This part carries the fixed end of the left gas strut that holds up the lid of a sandblast cabinet, and it hangs inside, under the edge of the roof. Taking the strut's 10 mm ball as datum, the ball's M6 stud has its seat 11 mm toward the cabinet's middle; the underside of the left wall's top flange is 75 mm above, starts about 38 mm behind the ball, and has M6 holes 26 mm toward the wall, 103 and 198 mm behind; the wall itself is 41.5 mm away. The strut pushes rearward with 75 N, 30° upward when the lid is shut and 62° downward when it is open, in air full of grit. At its full length it also stops the lid, and a push on the open lid then pulls the ball the other way; the lid's front edge is 380 mm from its hinge, and the strut's line then passes 67 mm from it. 3,000 a year are wanted.

The ball sits ahead of the flange that has to carry it, so the bracket is an arm that reaches forward and down from a long top flange. I cut it from 3 mm DC01 by laser, fold it once and powder coat it, with the screw seats left bare.

Seen from the side, the first screw is 127 mm from the ball, so the strut's push can turn the bracket with at most 75 N × 127 mm = 9.5 N·m. The two screws are 95 mm apart and hold that with about 100 N each, besides the strut's direct push. As the lid's stop the strut pulls harder. I reckon with 100 N of hand force at the middle of the lid's front edge: 100 N × 380 / 67 = 570 N, or 285 N on each of the two struts. That turns the bracket with 36 N·m and puts about 380 N on each screw, which is little for M6. The ball is 12.5 mm from the middle of the arm's sheet, so the pull also twists the arm, to about 47 MPa where it is 25 mm wide; DC01 yields in shear at about 80 MPa or more. But the thin lid twists easily, so the same hand at its corner loads the nearer strut almost alone. Its 570 N put about 760 N on each screw, still little, but twist the arm to about 95 MPa, and an arm of the softest DC01 can stay bent. So the sheet must change to S355MC, also 3 mm thick, which yields in shear at about 200 MPa; the shape stays. The flange is 165 mm long and runs past both screws.

It is folded toward the wall, on the ball's side, and ends 3.5 mm short of the wall. The arm is about 25 mm wide at the ball and 35 mm where it joins the flange, since the bending moment grows that way. A 6.6 mm hole takes the ball stud.

CAD program (CadQuery, mm):

```python
"""Strut bracket left."""

from math import cos, radians, sin
import cadquery as cq

WIDTH = 1220
SIDE_X = WIDTH / 2
ROOF_Z = 1490
SHEET = 1.5  # inside bend radii are one thickness throughout
BOLT_INSET = 17
ROOF_BOLT_Y = (70, 165, 260)
M6_HOLE = 6.6
LID_Y = -306.5
LID_Z = 1270
LID_SLOPE = 36
PIANO = dict(length=1216, width=14, sheet=1, radius=3, knuckles=39)
STRUT_X, STRUT_ENDS = 567, ((74, 46), (295, 24))
BALL_HEIGHT = 11
STRUT_BRACKET_SHEET = 3
STRUT_BRACKET_Y = (12, 50, 177)
STRUT_BRACKET_WEB = 18
STRUT_EAR = 12


def sind(angle):
    return sin(radians(angle))


def cosd(angle):
    return cos(radians(angle))


PIANO_RISE = PIANO["radius"] - PIANO["sheet"] - SHEET
PIANO_S = (ROOF_Z + PIANO["radius"] - LID_Z - PIANO_RISE * cosd(LID_SLOPE)) / sind(LID_SLOPE)
down, under = STRUT_ENDS[0]
STRUT_FOOT = cq.Vector(
    STRUT_X,
    LID_Y + (PIANO_S - down) * cosd(LID_SLOPE) + under * sind(LID_SLOPE),
    LID_Z + (PIANO_S - down) * sind(LID_SLOPE) - under * cosd(LID_SLOPE),
)


def make_strut_bracket_left():
    """An arm about its ball stud. The origin is the stud's seat, 11 mm from the ball; x points forward, y up and z toward the wall.
    The flange lies under the wall's top flange and is screwed to it through two holes."""
    ear, web, sheet = STRUT_EAR, STRUT_BRACKET_WEB, STRUT_BRACKET_SHEET
    top = ROOF_Z - 2 * SHEET - sheet - STRUT_FOOT.z
    bolt_z = SIDE_X - BOLT_INSET - (STRUT_FOOT.x - BALL_HEIGHT)
    flange = bolt_z + ear
    front, knee, rear = (STRUT_FOOT.y - y for y in STRUT_BRACKET_Y)
    bend = top - sheet  # where the flat arm ends and the bend begins

    arm = (
        cq.Workplane("XY")
        .polyline([
            (rear, top - web), (rear, bend), (front, bend), (front, top - web),
            (ear, ear / 2), (ear, -ear), (-ear / 2, -ear), (knee, top - 2 * web),
        ])
        .close()
        .extrude(-sheet)
        .edges("|Z")
        .edges(cq.selectors.BoxSelector((front - 1, -ear - 1, -sheet), (ear + 1, top - web + 1, 0)))
        .fillet(8)
        .edges(cq.selectors.NearestToPointSelector((knee, top - 2 * web, -sheet / 2)))
        .fillet(30)
        .faces(">Z")
        .workplane(origin=(0, 0, 0))
        .hole(M6_HOLE)
    )

    lip = (
        cq.Workplane("YZ", origin=(rear, 0, 0))
        .moveTo(bend, -sheet)
        .threePointArc((bend + 2 * sheet * sind(45), sheet - 2 * sheet * cosd(45)), (top + sheet, sheet))
        .lineTo(top + sheet, flange)
        .lineTo(top, flange)
        .lineTo(top, sheet)
        .threePointArc((bend + sheet * sind(45), sheet - sheet * cosd(45)), (bend, 0))
        .close()
        .extrude(front - rear)
    )

    bolts = (
        cq.Workplane("XZ", origin=(0, top + 2 * sheet, 0))
        .pushPoints([(STRUT_FOOT.y - y, bolt_z) for y in ROOF_BOLT_Y[:2]])
        .circle(M6_HOLE / 2)
        .extrude(3 * sheet)
    )
    return arm.union(lip).cut(bolts)


result = make_strut_bracket_left()
```
